- A 53 N head that presses on microplates lies on its lift nut through this block. The nut must never pull the head down.
- Datum: lead screw's axis; Z 0 is the top of a steel flag on the nut, with the head raised. Y runs back.
- The nut's barrel, 10.2 across, rises to Z 9.
- Two 4 mm shoulder screws at X -8 and 8 stand on the flag and keep the nut from turning. Their heads start at Z 60. The nut can sink 46 mm below a head that has stopped.
- The head's side plate offers a flat face at X -38.
- An M8 x 1 switch, range 2 mm, must tell when the flag leaves the block. The flag covers X -28 to 14, Y -12 to 12.
- Fixed stops, 10 mm round, lie at X -13, Y -29 to -23. Their edges at Z 12 and -40 must limit the stroke to 40 mm. A column's face is at Y -29.
- The lift can push up with 450 N.
- Yearly need: 150.

This block may rest on the nut but not be gripped by it, so the nut's barrel and guide screws slide through it. I mill it from 6061 aluminium and anodise it.

The stops are 52 mm apart and the stroke is 40, which makes the block 12 thick. With the nut 46 below a stopped head, the guide screws' heads are still 60 - 46 = 14 above the underside, so 2 mm stay free.

The nut's barrel passes an 11.5 bore. A slot 4.6 wide across it takes both guide screws with 0.3 mm of play a side, enough to hold the nut from turning without binding.

A lug, 14 wide, reaches between the stops and ends 1.5 mm short of the column. At 450 N its root bears 450 x 11.25 = 5060 N mm over 14 x 12² / 6 = 336 mm³, or 15 MPa. The 6 mm radii at the root suit the cutter.

The switch is threaded through at X -22, over the flag, with its face 1 mm above the underside. Two M4 screws from the side plate hold the block.

The part in build123d (millimetres):

```python
"""Nut block."""

from math import radians, tan
from build123d import *

X, Y, Z = Vector(1, 0, 0), Vector(0, 1, 0), Vector(0, 0, 1)
DOWN = (Align.CENTER, Align.CENTER, Align.MAX)
CUT = Mode.SUBTRACT
PLATE = 10
CARRIAGE_15 = (32, 58.8, 16, 25, 4)
LIFT_X = 174
LEAD_Y = 402
COLUMN_T = 15
COLUMN_Y = 358
STOP_X = 161
LIFT_HOME_Z = 327
NUT_Z = 186
NUT_BLOCK_W = 28
NUT_BLOCK_T = 12
NUT_HOLES = 16
LANDED_X = -22
HEAD_Y = COLUMN_Y - CARRIAGE_15[2]
SIDE_X = 126
BAR_X = SIDE_X + PLATE
SENSOR_GAP = 1
ROLL_Y = 420
ROLL_Z = 275
FELT_T = 4
COUNT_R = 58
CAP, BUTTON, FLAT, GRUB, TAPPING = "ISO4762", "ISO7380", "ISO10642", "ISO4026", "TAPPING"
PITCH = {3: 0.5, 4: 0.7, 5: 0.8, 6: 1, 8: 1.25}
CLEARANCE = {2.2: 2.9, 2.9: 3.2, 3: 3.4, 4: 4.5, 5: 5.5, 6: 6.6}
CAP_HEAD = {3: 5.5, 4: 7, 5: 8.5, 6: 10}


def at(point, up=Z, across=None):
    return Location(Plane(origin=point, x_dir=across, z_dir=up))


def row(up, *points):
    return [at(point, up) for point in points]


def within(origin, places):
    return [origin.inverse() * place for place in places]


def outline(*corners):
    """A face from corners (x, y) or (x, y, radius)."""
    with BuildSketch() as s:
        Polygon(*[c[:2] for c in corners], align=None)
        for x, y, radius in (c for c in corners if len(c) == 3):
            fillet(s.vertices().sort_by_distance((x, y, 0))[0], radius)
    return s.sketch


def bore(places, d, depth):
    with Locations(*places):
        Cylinder(d / 2, depth, align=DOWN, mode=CUT)


def drill(places, d, depth):
    bore(places, d, depth)
    with Locations(*[place * Pos(0, 0, -depth) for place in places]):
        Cone(0, d / 2, d / 2 / tan(radians(59)), align=DOWN, mode=CUT)


def tap(places, m, depth):
    """A blind thread, with the tap drill's hole and point below it."""
    bore(places, m, depth)
    drill(places, m - PITCH[m], depth + 3 * PITCH[m])


class Screws:
    """Like screws. Places are where the heads bear, grip is what they pass before their thread, sunk the depth of the counterbore."""
    every = {}

    def __init__(self, name, kind, m, length, grip, places, sunk=0):
        self.name, self.kind, self.m, self.length, self.grip, self.places, self.sunk = name, kind, m, length, grip, places, sunk
        self.bought = f"{kind} {'' if kind == TAPPING else 'M'}{m}x{length}"
        self.names = [f"{name}-{k + 1}" for k in range(len(places))]
        self.every[name] = self

    def seats(self, more=0):
        return [place * Pos(0, 0, -self.grip - more) for place in self.places]

    def clear(self, origin):
        places = within(origin, self.places)
        bore(places, CLEARANCE[self.m], self.grip)
        if self.kind == FLAT:
            top = 1.12 * self.m + self.sunk
            with Locations(*[place * Pos(0, 0, self.sunk) for place in places]):
                Cone(0, top, top, align=DOWN, mode=CUT)
        elif self.sunk:
            bore([place * Pos(0, 0, self.sunk) for place in places], CAP_HEAD[self.m] + 1, self.sunk)

    def thread(self, origin, through=None):
        places, depth = within(origin, self.seats()), self.length - self.grip + 1.5
        if self.kind == TAPPING:
            bore(places, 0.8 * self.m, depth)
        elif through:
            bore(places, self.m, through)
        else:
            tap(places, self.m, depth)

    def copies(self):
        screw = make_screw(self.kind, self.m, self.length)
        return [place * screw for place in self.places]


NUT_AT = Pos(LIFT_X, LEAD_Y, NUT_Z)
PROXIMITY = [(at((LIFT_X, COLUMN_Y + COLUMN_T, LIFT_HOME_Z), Y), COLUMN_Y + COLUMN_T - HEAD_Y - 5 - SENSOR_GAP),
             (NUT_AT * Pos(LANDED_X, 0, NUT_BLOCK_T), NUT_BLOCK_T - SENSOR_GAP), (at((BAR_X, ROLL_Y, ROLL_Z - COUNT_R), X), PLATE + FELT_T - SENSOR_GAP)]
PROXIMITY_SEATS = [seat for seat, _ in PROXIMITY]
NUT_BLOCK_SCREWS = Screws("Nut block screw", CAP, 4, 20, PLATE, row(-X, *[(SIDE_X, LEAD_Y + y, NUT_Z + NUT_BLOCK_T / 2) for y in (-8, 8)]))


def socket(across_flats, top, depth):
    with BuildPart() as p:
        with BuildSketch(Plane.XY.offset(top)):
            RegularPolygon(across_flats / 2, 6, major_radius=False)
        extrude(amount=-depth)
    return p.part


def make_screw(kind, m, length):
    head = {CAP: [(CAP_HEAD.get(m, 0) / 2, 0), (CAP_HEAD.get(m, 0) / 2, m)], GRUB: [], FLAT: [(1.12 * m, 0)],
            BUTTON: [(0.95 * m, 0), (0.87 * m, 0.22 * m), (0.4 * m, 0.55 * m)], TAPPING: [(0.95 * m, 0), (0.95 * m, 0.48 * m), (0.6 * m, 0.83 * m)]}[kind]
    top = head[-1][1] if head else 0
    with BuildPart() as p:
        with BuildSketch(Plane.XZ):
            Polygon((0, -length), (0.38 * m, -length), (m / 2, 0.12 * m - length), (m / 2, -0.62 * m * (kind == FLAT)), *head, (0, top), align=None)
        revolve(axis=Axis.Z)
        add(socket(m * (0.78 if kind == CAP else 0.55), top, 0.4 * m), mode=CUT)
    return p.part


half, root, lug, tip = NUT_BLOCK_W / 2, BAR_X - LIFT_X, STOP_X - LIFT_X, COLUMN_Y + COLUMN_T + 1.5 - LEAD_Y
with BuildPart() as p:
    with BuildSketch():
        add(outline((root, -half), (lug - 7, -half, 6), (lug - 7, tip, 2), (lug + 7, tip, 2), (lug + 7, -half, 6), (half, -half, 8), (half, half, 8), (root, half)))
        Circle(5.75, mode=CUT)
        SlotCenterToCenter(NUT_HOLES + 1, 4.6, mode=CUT)  # the nut's guide screws slide here
    extrude(amount=NUT_BLOCK_T)
    bore(within(NUT_AT, PROXIMITY_SEATS[1:2]), 8, NUT_BLOCK_T)  # M8 x 1
    NUT_BLOCK_SCREWS.thread(NUT_AT)

result = p.part
```
